In a 1 to 10 µL pipette this part pushes the air that moves the liquid. Heights are from the joint between the pump's plate and its cylinder.
- An acetal stem, 4 mm across, carries it. At rest the stem's end is 22 mm above the joint. It moves down 13.4 mm to measure and 3 mm more to blow out.
- The measuring stroke must displace 10.5 µL. At 1 µL the error may be 3%.
- An O-ring with 1 mm bore and 1 mm cord lies in a 2.7 mm gland, from the joint to 1.2 mm above it. It must seal at every position.
- Above the ring, an acetal bush with a 1.1 mm bore guides the part.
- The cylinder's bore narrows from 1.7 to 1.4 mm and ends 18.1 mm below the joint. Nothing may touch it.
- The thumb's load ends on the stem's stops. Only the ring's friction remains, 1,000 strokes a day, in dry or damp air.
- 20,000 pieces a year.

At a diameter of 1 mm the piston displaces 0.785 mm² × 13.4 mm = 10.5 µL. The gland leaves 0.85 mm for the ring's 1 mm cord, a squeeze of 15%.

The diameter must be the same all along, or the volume would not follow the stroke. So I cut the piston from stainless wire and grind it centreless. The smooth face spares the O-ring, and the steel does not rust in damp air.

It is 28 mm long, of which 5 mm sit in the stem. At rest its end lies 1 mm below the joint, so the ring always meets the full diameter. Fully pressed, it stops 0.7 mm short of the bore's end.

The lower end tapers to 0.7 mm over 0.5 mm, so that it enters the O-ring without cutting it.

Near the top, a neck 0.7 mm thick and 1.5 mm long lies inside the stem. The acetal is moulded round it and cannot slip when the stem pulls the piston up.

CAD program (OpenSCAD, mm):

```openscad
// Piston. It stands on its lower end, z = 0, which at rest lies 1 mm below the joint between plate and cylinder.

$fn = 96;

piston_d = 1;
piston_l = 28;
piston_neck = [25.5, 27];
piston_neck_d = 0.7;
piston_lead_in = [[piston_d / 2 - 0.15, 0], [piston_d / 2, 0.5]];  // passes the O-ring without cutting it

// A solid of revolution about z from [radius, z] corners.
module turned(profile) {
    rotate_extrude() polygon(profile);
}

r = piston_d / 2;
neck = piston_neck_d / 2;
start = piston_neck[0];
end = piston_neck[1];

turned([
    [0, 0],
    each piston_lead_in,
    [r, start],
    [neck, start],
    [neck, end],
    [r, end],
    [r, piston_l],
    [0, piston_l]
]);
```
